A small LED board has to pass its heat into an aluminium pedestal, and the two hard faces will never touch everywhere. We need something to fill the gap, 50,000 a year.

The pedestal's top has a round well, 19.4 mm across and 0.4 mm deep. The board is flat, covers the well completely and is screwed down on the pedestal's rim, so the well's depth is the final gap. Four holes, each about 4.8 mm across, open in the well's floor 5.3 mm from its centre; the LED sits over the solid metal between them.

Up to 3 W passes through, for whole evenings. The filler must be clean to handle, need no curing and stay put while the board is laid on.

Paste would be messy and glue would need curing, so I choose a soft silicone sheet with a ceramic filler, cut to a plain disc on a steel-rule die.

The gap is 0.4 mm. A sheet of exactly that thickness might miss one face, so I take 0.5 mm, and the screws squeeze it by a fifth. That keeps it pressed on both board and well.

The disc is 19 mm across, 0.2 mm clear all round, so it drops into the well and stays centred while the board goes on.

Silicone changes shape under pressure but hardly changes volume. The disc holds 142 mm³ and the well 118 mm³, so about 24 mm³ has to go somewhere. The four holes in the floor take it, and the board can still come down on the rim. I therefore leave the disc whole: holes in it would need lining up and would gain nothing.

The model, in CadQuery:

```python
"""Thermal pad."""

import cadquery as cq

THERMAL_D = 19
THERMAL_T = 0.5

result = cq.Workplane("XY").circle(THERMAL_D / 2).extrude(THERMAL_T)
```
